A remote control has two thumb buttons side by side, one marked ahead and one marked back. One design should serve both places.

Heights are from the underside of the front panel, outward positive.

- Panel hole: 8.9 mm, with its rim at 2.1 mm.
- Switch below, on the same axis: plunger 3.5 mm across, top at -3.1 mm, travel 0.25 mm, force 1.6 N. Its spring is the only return.
- A guide rib between the buttons has its face 6.35 mm from the button's axis. It is 5 mm long and reaches down to -2.2 mm.
- The button must not press the switch when released, fall out forward, or turn so that its mark stands crooked.
- It must stay proud of the rim when pressed.
- It is inserted from behind.
- Bright colour, dry indoor use.
- 600,000 a year, two in each handset.

The mark is a raised arrow, 0.15 mm high at its middle and 0.27 mm at its tip, since the top falls away toward its edge. Turned half round, the same button points the other way, so one mould serves both places. For that it has two equal lugs: whichever faces the guide rib runs along it with 0.2 mm of play. With rib and lugs 5 mm long that would be too loose: the arrow could turn about 5° either way, and 10° once the cap also moves over in its hole. The lugs are therefore 10 mm long, and the front panel's designer is asked to lengthen the rib to 10 mm, 2.5 mm more at each end. Together they hold the arrow to about 2° and 4°.

The cap is 8.6 mm across, 0.15 mm clear of the hole all round. Its flange, 10.2 mm across and 1 mm thick, overlaps the hole's edge by 0.65 mm and keeps it in. The top stands 2.3 mm above the rim.

A central stem ends at -2.7 mm, 0.4 mm short of the plunger, so tolerances cannot hold the switch down. Total travel is 0.65 mm, which leaves the cap 1.65 mm proud and the lug still beside the rib.

ABS is moulded in colour. The cap is hollow, with walls 1.2 to 1.5 mm thick, to keep the top from sinking. For the same reason the stem is a cross of two ribs, 0.8 mm thick where they meet the 1.5 mm top: a solid one, 2.4 mm across there, would be likely to leave a sink mark round the arrow. Parting line and gate lie at the flange, out of sight.

The model, in CadQuery:

```python
"""Button, its axis along z and its top up. The underside of the front panel lies at z = 9.8."""

import math

import cadquery as cq

WALL = 1.7
DRAFT = 0.7
RUN = 0.2
BOARD_THICK = 1.2
PANEL = 11.5
BUTTONS, BUTTON_D, BUTTON_TOP = [(-6.9, 86), (6.9, 86)], 8.6, 14.2  # reverse and forward
ARROW = [(0.7, -2.4), (0.7, 0), (1.8, 0), (0, 2.6)]
ARROW_HIGH = 0.15
KEY_LONG = 10  # lugs and guide rib alike
KEY_WIDE = 1.1
SENDER_AT = (0, 86, 1.2)
TACT_HIGH = 4.3
BUTTON_PLAY = 0.4
TACT_Z = SENDER_AT[2] + BOARD_THICK
BUTTON_STEM, BUTTON_FLANGE = TACT_Z + TACT_HIGH + BUTTON_PLAY, PANEL - WALL - 0.03

r, low = BUTTON_D / 2, BUTTON_FLANGE - 1

# the rounding of the top's rim, from the side to the top
rim = cq.Vector(r - 0.06, BUTTON_TOP - 0.2)
down = (cq.Vector(r, BUTTON_FLANGE) - rim).normalized()
inward = (cq.Vector(0, BUTTON_TOP) - rim).normalized()
reach = 0.9 / math.tan(down.getAngle(inward) / 2)
arc_start, arc_end = rim + down * reach, rim + inward * reach

part = (
    cq.Workplane("XZ")
    .polyline([(0, BUTTON_TOP - 1.5), (r - 1.3, BUTTON_TOP - 1.5), (r - 1.2, low), (r + 0.8, low), (r + 0.8, BUTTON_FLANGE), (r, BUTTON_FLANGE)])
    .lineTo(arc_start.x, arc_start.y)
    .tangentArcPoint((arc_end.x, arc_end.y), relative=False)
    .lineTo(0, BUTTON_TOP)
    .close()
    .revolve(360, (0, 0, 0), (0, 1, 0))
)

# the stem, a cross of ribs too thin to sink the top
stem_long = BUTTON_TOP - 1.5 - BUTTON_STEM
narrowing = 2 * stem_long * math.tan(math.radians(DRAFT))
for length, width in ((2.4, 0.8), (0.8, 2.4)):
    rib = (
        cq.Workplane("XY", origin=(0, 0, BUTTON_TOP - 1.5))
        .rect(length, width)
        .workplane(offset=-stem_long)
        .rect(length - narrowing, width - narrowing)
        .loft(ruled=True)
    )
    part = part.union(rib)

# two lugs, one of which runs along the key
lugs = (
    cq.Workplane("XY", origin=(0, 0, low))
    .rect(2 * BUTTONS[1][0] - KEY_WIDE - 2 * RUN, KEY_LONG)
    .circle(r)
    .extrude(BUTTON_FLANGE - low)
)
arrow = (
    cq.Workplane("XY", origin=(0, 0, BUTTON_TOP + ARROW_HIGH))
    .polyline(ARROW + [(-x, y) for x, y in ARROW[-2::-1]])
    .close()
    .extrude(-0.5)
)

result = part.union(lugs).union(arrow)
```
